Under the tail of a robotic mower a battery slides up into a bay. One part must close the bay from below, carry the battery, and screen the cutters from behind.

In mm: x from the middle, y rearward from the front axle, z up from the lawn.

- Bay: its rim lies at z = 100 and spans x = ±126, y = 424 to 530. Screw pilots for 3.9 screws, about 9 deep, are at (±114.5,436.5) and (±72,520.5).
- Battery: 2.0 kg, underside at z = 100, M4 threads at (±48,476). Landings give 5 g, or 100 N.
- Screen: down to z = 60 or lower, over at least 240 of width. Nothing may hang below z = 50.
- Reversing into a kerb puts up to 225 N on the screen's lower edge.
- The rear wheels swing in to x = ±175.
- Wet grass, stones, hosing. Build rate: 3,000 a year.

The kerb sets the shape. A screen hanging 41 mm below a plate, pushed at its edge by 225 N, loads its root with 9.2 N·m. A plain wall would flex, so sixteen teeth at a pitch of 14.6 mm brace it from inside.

Each tooth is 3.4 mm thick and at least 35 mm deep at the root. Even if one took the whole push, its section modulus of 3.4 × 35²/6 = 694 mm³ keeps it at 13 MPa. Toward the tip the teeth get thinner and shallower, which also gives the mould its draft.

Plate, wall and teeth are one moulding in glass-filled polypropylene, which is stiff and doesn't mind water. The plate is 3 mm thick, the wall 3.0 mm at the plate and 2.2 mm at its lower edge, and the inside corners in front of the wall are rounded. Behind the wall, where the kerb's push stretches its root, the model still has a sharp corner under the plate. Before the mould is cut, that corner needs a radius of 0.8 mm, as in front; the plate reaches at least 1.5 mm past the wall, so there is room for it.

At the four bay screws the plate is thickened to 5 mm, so that a 13 mm screw enters its short pilot by 8 mm and doesn't bottom. Two more holes take the battery's screws, and pack and plate come out together.

The bay is square at the back, so the plate's rear corners go out to (±130,533), with a radius of 5 mm, though the wall below them cuts the corner. A plate slanted like the wall, from (±130,500) to (±80,533), would leave a three-cornered gap of about 35 × 24 mm inside the bay's 2.7 mm walls on each side of the battery, where stones and wet grass get in. Each corner has a 6 mm drain hole at (±116,521), clear of the battery and behind the wall.

The part in CadQuery (millimetres):

```python
"""Comb."""

import math
import cadquery as cq

WALL, DRAFT = 3, 1
THIN_COVE = 1.2
RIB_COVE = 0.8
CLEAR = 4.4
THICK_SEAT = 5
BAY_LOW = 100
COMB_SCREWS = [(s * x, y) for s in (1, -1) for x, y in ((114.5, 436.5), (72, 520.5))]
BATTERY_SCREWS = [(-48, 476), (48, 476)]
UP = cq.Vector(0, 0, 1)


def tan(degrees):
    return math.tan(math.radians(degrees))


def rect(x0, x1, y0, y1):
    return [(x0, y0), (x1, y0), (x1, y1), (x0, y1)]


def both(half):
    """A whole outline from its left half."""
    return [*half, *((-x, *rest) for x, *rest in reversed(half))]


def outline(points, z=0, inset=0):
    """A closed wire through corners (x, y, radius), moved inward by inset."""
    corners = [cq.Vector(p[0], p[1], z) for p in points]
    turn = math.copysign(1, sum(a.cross(b).z for a, b in zip(corners, corners[1:] + corners[:1])))
    arcs = []
    for k, corner in enumerate(corners):
        a = (corner - corners[k - 1]).normalized()
        b = (corners[(k + 1) % len(corners)] - corner).normalized()
        p = corner + UP.cross(a + b) * (turn * inset / (1 + a.dot(b)))
        r = points[k][2] if len(points[k]) > 2 else 0
        if r:
            r = max(r - math.copysign(1, a.cross(b).z * turn) * inset, 0.4)
            half = a.getAngle(b) / 2
            arcs.append([
                p - a * (r * math.tan(half)),
                p + (b - a).normalized() * (r * (1 / math.cos(half) - 1)),
                p + b * (r * math.tan(half)),
            ])
        else:
            arcs.append([p])
    edges = []
    for arc, after in zip(arcs, arcs[1:] + arcs[:1]):
        if len(arc) > 1:
            edges.append(cq.Edge.makeThreePointArc(*arc))
        edges.append(cq.Edge.makeLine(arc[-1], after[0]))
    return cq.Wire.assembleEdges(edges)


def stack(*wires):
    """A loft through outlines, straight from each to the next."""
    return cq.Workplane(obj=cq.Solid.makeLoft(list(wires), True))


def prism(points, z0, z1, draft=DRAFT, inset=0):
    """The outline at z0, leaning in by draft on its way to z1."""
    return stack(outline(points, z0, inset), outline(points, z1, inset + abs(z1 - z0) * tan(draft)))


def level(edge, z):
    return all(abs(edge.positionAt(t).z - z) < 1e-3 for t in (0, 0.4, 1))


def upright(edge):
    return abs(edge.tangentAt(0.5).z) > 0.95


def make_comb():
    low = BAY_LOW - WALL
    plan = [
        (-135, 424, 3), (-84, 424, 1), (-84, 416, 2), (-56, 416, 2), (-56, 424, 1), (60, 424, 1),
        (60, 398, 3), (87, 398, 3), (87, 424, 1), (135, 424, 3), (130, 533, 5), (-130, 533, 5),
    ]  # square at the back, as the bay is
    tip = 56

    def arc(x):
        return 529 - 62 * (abs(x) / 124) ** 3.2

    # The guard wall round its back, and the teeth that brace it
    bow = both([(135, 400), (130, 486, 45), (80, 532, 50)])
    inner = prism(bow, tip - 1, low + 2, 0.6, 3.2)
    side = (
        cq.Workplane("YZ", origin=(-140, 0, 0))
        .polyline([(440, low + 2), (540, low + 2), (540, tip - 1), (452, tip - 1)])
        .close()
        .extrude(280)
    )
    wall = prism(bow, low + 1, tip, 0.6, 0.6).cut(inner).intersect(side)

    tooth_tip = tip + 0.5
    reach = prism(bow, low + 2, tip, 0.6, 1.8)
    teeth = [
        stack(
            outline(rect(x - 1.7, x + 1.7, arc(x) - 34, 540), low + 1),
            outline(rect(x - 1.1, x + 1.1, arc(x) - 12, 540), tooth_tip),
        ).intersect(reach).val()
        for x in (14.6 * (k - 7.5) for k in range(16))
    ]
    comb = prism(plan, BAY_LOW, low).union(wall).union(cq.Workplane().newObject(teeth))

    # Coves where the teeth meet the wall, then round the roots inside it
    comb = comb.edges().filter(
        lambda e: upright(e) and abs(min(e.startPoint().z, e.endPoint().z) - tooth_tip) < 1e-2
    ).fillet(THIN_COVE)
    comb = comb.edges().filter(
        lambda e: level(e, low)
        and e.positionAt(0.5).y > 430
        and inner.val().isInside(e.positionAt(0.5), 0.05)
    ).fillet(RIB_COVE)

    seat = BAY_LOW - THICK_SEAT
    posts = (
        cq.Workplane("XY", origin=(0, 0, seat))
        .pushPoints(COMB_SCREWS)
        .circle(8.4 / 2)
        .extrude(low + 1 - seat, taper=-DRAFT)
    )
    return (
        comb.union(posts)
        .copyWorkplane(cq.Workplane("XY", origin=(0, 0, BAY_LOW)))
        .pushPoints(COMB_SCREWS + BATTERY_SCREWS)
        .hole(CLEAR)
        .pushPoints([(x, y) for x in (-31, 31) for y in (455, 488)])
        .hole(9)
        .pushPoints([(s * 116, 521) for s in (1, -1)])
        .hole(6)  # the last two drain the bay's rear corners
    )


result = make_comb()
```
